The lift gearbox of a shelf robot lies on its side and needs something to hold it to the chassis. Zero is the robot's centre plane and the top of a milled bed.

- Gearbox: 90 mm round, axis 75 mm up, mounting face 11 mm from the centre plane and body beyond it. Pilot 60 mm, four M6 threads on a 70 mm circle.
- Pinion: on the other side of the centre plane, starting at 4 mm.
- Bed: M8 threads 22 and 55 mm from the centre plane, 52 mm each side of the axis; 6 mm dowels at 41 mm, 18 mm each side.
- A guard on the pinion side takes two M4 screws, one 43 mm above the axis, the other 43 mm toward the robot's front and 20 mm below it.
- Two 5 mm gussets will be welded in to brace it.

The pinion pushes up with 3.7 kN. 2,000 a year.

An upright face and a foot under the gearbox make an L, so I saw it from 130 × 65 × 12 mm steel angle. At 2,000 a year that avoids a casting tool and a long weld.

It is 118 mm wide, because the M8 screws must clear the 90 mm gearbox for a driver from above: their heads start 45.5 mm from the axis and the body ends at 45.

Rolled angle of this size has a root radius of about 11 mm and a toe radius of about 5.5 mm. The root runs to 23 mm from the centre plane, and the inner M8 heads start at 15.5: on the bare angle they would land 3 mm up the curve. The toe starts at 59.5 mm, and the outer heads would overhang it by 2 mm. So each M8 hole has a 15 mm spot face, cut 1 mm into the flat of the foot, which leaves 10 mm under the heads; it stays 2.5 mm clear of the upright. A back spot-facing tool cuts it from below, through the hole, because the upright leaves no room for a cutter's holder above. The gussets meet the root radius too: I ask their designer to cut the inner corners back 12 mm, so that they lie flat on both legs. They are now cut back 4 mm, and would stand on the curve.

Welding the gussets pulls the angle out of square, so the sole and gearbox seat are machined afterwards. The sole loses 1 mm and ends 11 mm thick. The gearbox seat is a 91 mm circle cut 1 mm into the upright, which leaves the 11 mm asked for. The 60 mm pilot is bored through to H7, square to the seat and parallel to the sole. Dowel holes fix the gear mesh. S235 welds easily, and zinc plating follows.

CAD program (FreeCAD, mm):

```python
"""Motor mount."""

import math
import FreeCAD as App
import Part
from FreeCAD import Vector

HEM_Z = 30
SIDES = (1, -1)
CLEAR = {3: 3.4, 4: 4.5, 5: 5.5, 6: 6.6, 8: 9, 10: 11}


def polar(r, degrees, about=(0, 0)):
    return (about[0] + r * math.cos(math.radians(degrees)), about[1] + r * math.sin(math.radians(degrees)))


def ring_of(d, count, start=0, about=(0, 0)):
    return [polar(d / 2, start + 360 * k / count, about) for k in range(count)]


def grid(w, h, about=(0, 0)):
    return [(about[0] + i * w / 2, about[1] + j * h / 2) for i in SIDES for j in SIDES]


def span(pair):
    return abs(pair[1] - pair[0])


def xy(u, v, w=0):
    return Vector(u, v, w)


def yz(u, v, w=0):
    return Vector(w, u, v)


def xz(u, v, w=0):
    return Vector(u, -w, v)


def holes(shape, points, d, z, plane=xy):
    """Cut cylinders at points of a plane, from z[0] to z[1] along its normal."""
    return shape.cut([Part.makeCylinder(d / 2, span(z), plane(*p, min(z)), plane(0, 0, 1)) for p in points])


MOUNT_BED_T = 13
MOUNT_Z = HEM_Z + MOUNT_BED_T
SHAFT_Z = 118
DOWEL_HOLE = 6.05
MOUNT = (65, 130, 12)
MOUNT_W = 118
MOUNT_PILOT = 60
MOUNT_SKIM = 1
MOUNT_T = MOUNT[2] - MOUNT_SKIM
ROOT_R, TOE_R = 11, 5.5  # of the rolled angle
SPOT_D, SPOT_DEEP = 15, 1  # flat seats for the M8 heads
MOUNT_SCREWS, MOUNT_DOWELS = grid(33, 104, (38.5, 0)), [(41, s * 18) for s in SIDES]
HOOD_SCREWS = [(0, 43), (43, -20)]
GEARBOX_SCREWS = ring_of(70, 4, 45)
LIFT_GEARBOX_D = 90

foot, height, t = MOUNT
axis, top = SHAFT_Z - MOUNT_Z, height - MOUNT_SKIM

# each run of the section is a line (2 points) or an arc (3 points)
runs = [
    [(0, 0), (foot, 0)],
    [(foot, 0), (foot, MOUNT_T - TOE_R)],
    [(foot, MOUNT_T - TOE_R), polar(TOE_R, 45, (foot - TOE_R, MOUNT_T - TOE_R)), (foot - TOE_R, MOUNT_T)],
    [(foot - TOE_R, MOUNT_T), (t + ROOT_R, MOUNT_T)],
    [(t + ROOT_R, MOUNT_T), polar(ROOT_R, 225, (t + ROOT_R, MOUNT_T + ROOT_R)), (t, MOUNT_T + ROOT_R)],
    [(t, MOUNT_T + ROOT_R), (t, top - TOE_R)],
    [(t, top - TOE_R), polar(TOE_R, 45, (t - TOE_R, top - TOE_R)), (t - TOE_R, top)],
    [(t - TOE_R, top), (0, top)],
    [(0, top), (0, 0)],
]
edges = []
for run in runs:
    points = [xz(*p, MOUNT_W / 2) for p in run]
    curve = Part.Arc(*points) if len(points) == 3 else Part.LineSegment(*points)
    edges.append(curve.toShape())
section = Part.Face(Part.Wire(edges))

part = section.extrude(Vector(0, MOUNT_W, 0))
part = holes(part, [(0, axis)], LIFT_GEARBOX_D + 1, (MOUNT_T, t), yz)
part = holes(part, [(0, axis)], MOUNT_PILOT, (0, t), yz)  # H7
part = holes(part, [(u, v + axis) for u, v in GEARBOX_SCREWS], CLEAR[6], (0, t), yz)
part = holes(part, MOUNT_SCREWS, SPOT_D, (MOUNT_T - SPOT_DEEP, MOUNT_T + ROOT_R))  # spot faces, cut from below
part = holes(part, MOUNT_SCREWS, CLEAR[8], (0, MOUNT_T))
part = holes(part, MOUNT_DOWELS, DOWEL_HOLE, (0, MOUNT_T))
part = holes(part, [(-u, v + axis) for u, v in HOOD_SCREWS], 4, (0, t), yz)

result = part
Part.show(result)
```
